Please design the closure for a wheel hub's open nose. It sets the load on a disc spring that presses a slipping cone, and it keeps mud out of the greased room behind.

Depths count inward from the nose's end face. The hub has an M22 x 0.75 thread, 2.7 deep. The spring, 20 mm across with a 10.2 bore, must be held with its outer rim at a depth of 2.35, where it pushes back with 420 N; the fitter adjusts this on a torque arm, up to 750 N at most. The cone's end lies at 2.6. On some wheels the nose is the robot's widest point, so nothing may stand more than 0.5 proud.

It turns with the wheel through grit and water. 120 a year.

Adjusting and closing are one job here: a threaded disc does both. It is 22 mm across and 2.3 thick, so at the set load its outer face lies 0.05 mm inside the nose.

7075 is strong enough for the fine thread. The spring's face and the thread are turned in one chucking, so the spring is pressed squarely. The inner face is flat and clears the cone's end by 0.25 mm at the set load. At 750 N the spring is squeezed 0.21 mm further, which leaves 0.04 mm; the fitter must stop there, or the cap bears on the cone and keeps it from slipping freely. Its edge is chamfered 0.3 to start the thread.

A hexagon or slot would stand proud or cut deep. Two blind pin holes, 2.5 mm across and 14 apart, take a two-pin driver instead. They are 1.4 deep, which leaves 0.9 mm of metal, so the grease room stays shut. Thread locker fixes the setting and seals the thread.

The part in CadQuery (millimetres):

```python
"""Hub cap. Sets the spring, and shuts the greased room of cone and spring against mud.
z = 0 is the inner face, which presses the spring; z points out of the hub."""

import cadquery as cq

LEAD_IN = 0.3
HUB_CAP_D = 22
HUB_CAP_T = 2.3
PIN_HOLE_D, PIN_HOLE_DEPTH, PIN_HOLE_SPAN = 2.5, 1.4, 14  # for a two-pin driver

result = (
    cq.Workplane("XY")
    .circle(HUB_CAP_D / 2)
    .extrude(HUB_CAP_T)
    .faces("<Z")
    .edges()
    .chamfer(LEAD_IN)
    .faces(">Z")
    .workplane(origin=(0, 0, HUB_CAP_T))
    .pushPoints([(-PIN_HOLE_SPAN / 2, 0), (PIN_HOLE_SPAN / 2, 0)])
    .hole(PIN_HOLE_D, PIN_HOLE_DEPTH)
)
```
